- Keeps rain and dust out of the joint between an outdoor charger's case and its cover (IP54).
- Datum: floor of the groove in the cover.
- Groove: closed loop, centreline 104 × 304 mm with R26 corners. It is 3.6 mm wide at the floor, 3.8 mm near its mouth and at least 7 mm deep.
- Case: a tongue 1.6 mm wide runs along the middle of the groove. Hard stops hold its tip 2.8 mm from the floor.
- Six M4 screws, up to about 130 mm apart, close the joint. The cover is plastic, 2.5 mm thick, and must not bow between them.
- The seal must stay in the groove while the cover is off for service, and seal again afterwards.
- Yearly need: 20,000.

With screws 130 mm apart on a thin plastic cover, the seal has to be soft. Closed-cell EPDM sponge yields at low force, keeps water out of its cells and stands the weather. Solid rubber squeezed as far along the 771 mm loop would load the cover much more.

The section is a round cord 4 mm across. The tongue presses it to 2.8 mm, a squeeze of (4 − 2.8) / 4 = 30%. The hard stops set that figure, so tightening the screws further doesn't change it.

The cord is 0.4 mm wider than the groove's floor. The walls pinch it, and it stays in place without glue when the cover is lifted off. Beside the tongue there is about 1 mm on each side into which the sponge can bulge.

It is compression moulded as one closed loop with R26 corners, so there is no butt joint to leak.

The model, in CadQuery:

```python
"""Cover gasket, drawn unsqueezed.

z = 0 is the middle of the cord; the groove's floor touches the cord at z = 2.
"""

import cadquery as cq

CORNER_X, CORNER_Y = 26, 126
SEAL_R = 26
SEAL_CORD = 4

SIDE_X, SIDE_Y = CORNER_X + SEAL_R, CORNER_Y + SEAL_R

path = (
    cq.Workplane("XY")
    .moveTo(SIDE_X, 0)
    .lineTo(SIDE_X, CORNER_Y)
    .tangentArcPoint((-SEAL_R, SEAL_R))
    .lineTo(-CORNER_X, SIDE_Y)
    .tangentArcPoint((-SEAL_R, -SEAL_R))
    .lineTo(-SIDE_X, -CORNER_Y)
    .tangentArcPoint((SEAL_R, -SEAL_R))
    .lineTo(CORNER_X, -SIDE_Y)
    .tangentArcPoint((SEAL_R, SEAL_R))
    .close()
)

result = (
    cq.Workplane("XZ", origin=(SIDE_X, 0, 0))
    .circle(SEAL_CORD / 2)
    .sweep(path)
)
```
